At the end of a half turn, this part on a robot's turret meets a tipping lever on the pedestal and stops the turret.

- It sits in the turret's flat underside, 346 mm from the turning axis, in a 40 mm bore that may be used 60 mm deep. It must never work loose.
- The lever's top stands about 8 mm below that underside. Pushed hard over, it sinks to 24 mm, and must still be caught well.
- The lever's bracket has steel edges 50 mm below the underside, which must be passed freely.
- The bracket's side walls are 190 mm long and straight, 26 mm to either side of the path's middle. Their tops are 36 mm below the underside, with corners rounded to 14 mm.
- The drive can push with 7,760 N m.

Need: 60 a year.

7,760 N m at 346 mm is 22 kN, on a stub that sticks out of the turret. I turn it from quenched and tempered 42CrMo4 and grind it.

It is pressed in 60 mm deep with 0.04 mm of interference, so no screw can shake loose. It stands out 44 mm: 20 mm past the sunken lever's top, and 6 mm clear of the bracket's edges.

The last 20 mm taper to 16 mm across, and the path's curve demands that. Where a side wall's full height begins, 81 mm from its middle, the path has moved 9.6 mm inward. A straight 40 mm pin would need 20 mm there and have 16. The cone clears the wall by about 2 mm, at the wall's rounded corner.

With the push at mid-cone, 34 mm out, the root sees 22,400 × 34 / 6,280 = 121 MPa.

The part in OpenSCAD (millimetres):

```openscad
// Striker, drawn upside down: z = 0 is the turret's underside, and +z points down, out of the turret.

$fn = 96;

TIGHT = 0.04;
STRIKER_D = 40;
STRIKER_OUT = 44;
STRIKER_IN = 60;
STRIKER_CONE = [16, 20];  // end diameter, length
CHAMFER = 1;

// Radius of a shaft or register that goes into a bore of diameter d.
function fit(d, play) = (d - play) / 2;

module striker_pin() {
    r = fit(STRIKER_D, -TIGHT);
    rotate_extrude()
        polygon([
            [0, -STRIKER_IN],
            [r - CHAMFER, -STRIKER_IN],
            [r, -STRIKER_IN + CHAMFER],
            [r, STRIKER_OUT - STRIKER_CONE[1]],
            [STRIKER_CONE[0] / 2, STRIKER_OUT],
            [0, STRIKER_OUT]
        ]);
}

striker_pin();
```
